The barrel of a fire nozzle screws onto an aluminium neck and must then be turned until its camera and actuator stand upright. Something has to hold it in that position.

- Neck thread: M48 x 1.5, running on behind the barrel.
- Barrel: flat end face, 80 mm outside.
- A 52 mm collar on the neck begins 13 mm behind that face. There must be some travel left for loosening.
- The neck moves in a slot of a plastic shroud, 64 mm wide.
- The actuator, 0.3 kg at about 90 mm from the axis, tries to turn the barrel, and the jet shakes it.
- Wet all its life; crews undo it with a hand tool.

Since the barrel can stop at any angle, I lock it with a second ring on the same thread, tightened against its end face. The torque to resist is small, 0.3 × 9.81 × 0.09 = 0.26 N m; the clamping is there mainly against shaking.

The ring is 7 mm thick. That gives 4.7 turns of thread and leaves 6 mm to back off before the neck's collar.

The shroud's slot rules out a hexagon or lugs of useful size. So the ring is round, 60 mm outside, with 2 mm of room a side, and a pin spanner turns it. Six radial holes, 4 mm wide and 3.5 deep, give a grip every 60°. They leave 2.5 mm of metal above the thread.

6061-T6 is the natural partner for an aluminium neck in water. The ring is turned from tube, threaded, drilled, hard anodised and painted red outside. Aluminium threads gall and seize on each other if they run dry, so the neck's thread is coated with waterproof grease before ring and barrel go on.

The model, in build123d:

```python
"""Barrel lock ring."""

from math import acos, sin, tan
from build123d import *

X = Vector(1, 0, 0)
Z = Vector(0, 0, 1)
NOZZLE_THREAD = 48
LOCK_RING_D, LOCK_RING_T = 60, 7
LOCK_RING = [(LOCK_RING_D, 0, LOCK_RING_T)], [(NOZZLE_THREAD, 0, LOCK_RING_T)]
LOCK_RING_HOLES = [(4, tuple(out * LOCK_RING_D / 2 + Z * LOCK_RING_T / 2), tuple(-out), 3.5) for out in (X.rotate(Axis.Z, a) for a in range(0, 360, 60))]  # for a pin spanner


def on(origin, z=Z, x=None):
    """A place: its origin and the ways of its z and x."""
    return Location(Plane(origin=origin, z_dir=z, x_dir=x))


def outline(corners):
    """A face from corners (u, v) or (u, v, radius)."""
    ends = []
    for before, corner, after in zip([corners[-1], *corners], corners, [*corners[1:], corners[0]]):
        at, r = Vector(*corner[:2]), corner[2] if len(corner) > 2 else 0
        back, ahead = (Vector(*before[:2]) - at).normalized(), (Vector(*after[:2]) - at).normalized()
        half = acos(max(-1, back.dot(ahead))) / 2
        ends.append((at + back * r / tan(half), at + (back + ahead).normalized() * (r / sin(half) - r), at + ahead * r / tan(half)) if r else (at,))
    edges = []
    for here, there in zip(ends, [*ends[1:], ends[0]]):
        if len(here) == 3:
            edges.append(Edge.make_three_point_arc(*here))
        edges.append(Edge.make_line(here[-1], there[0]))
    face = Face(Wire(edges))
    return face if face.normal_at().Z > 0 else -face


def contour(steps, inside=False, edge=0.4):
    """Points (radius, z) along turned steps; every corner that a turning tool passes is broken by edge."""
    sign = -1 if inside else 1
    points = [(d / 2, z) for size, a, b in steps for d, z in zip(size if isinstance(size, tuple) else (size, size), (a, b))]
    points = [p for k, p in enumerate(points) if k == 0 or p != points[k - 1]]
    ends = [(points[0][0] - 9 * sign, points[0][1]), *points, (points[-1][0] - 9 * sign, points[-1][1])]
    broken = []
    for k, (r, z) in enumerate(points):
        (r0, z0), (r1, z1) = ends[k], ends[k + 2]
        rising = z0 == z and r1 == r and sign * (r - r0) > 0 and all(sign * (r0 - p[0]) >= 0 for p in points[:k])
        falling = z1 == z and r0 == r and sign * (r - r1) > 0 and all(sign * (r1 - p[0]) >= 0 for p in points[k + 1:])
        if rising and abs(r - r0) > edge + 0.1:
            broken += [(r - sign * edge, z), (r, z + edge)]
        elif falling and abs(r - r1) > edge + 0.1:
            broken += [(r, z - edge), (r - sign * edge, z)]
        else:
            broken.append((r, z))
    return broken


def turned(outside, inside=(), edge=0.4):
    """The half section of a turned piece, in the XZ plane."""
    bore = contour(inside, True, edge) if inside else [(0, outside[0][1]), (0, outside[-1][2])]
    return Plane.XZ * outline(contour(outside, False, edge) + bore[::-1])


def rod(d, at, along, length, mode=Mode.ADD):
    with Locations(on(at, along)):
        Cylinder(d / 2, length, align=(Align.CENTER, Align.CENTER, Align.MIN), mode=mode)


def bore(d, at, along, depth):
    rod(d, at, along, depth, Mode.SUBTRACT)


with BuildPart() as lock:
    revolve(Rot(0, 0, 30) * turned(*LOCK_RING), Axis.Z)
    for hole in LOCK_RING_HOLES:
        bore(*hole)

result = lock.part
```
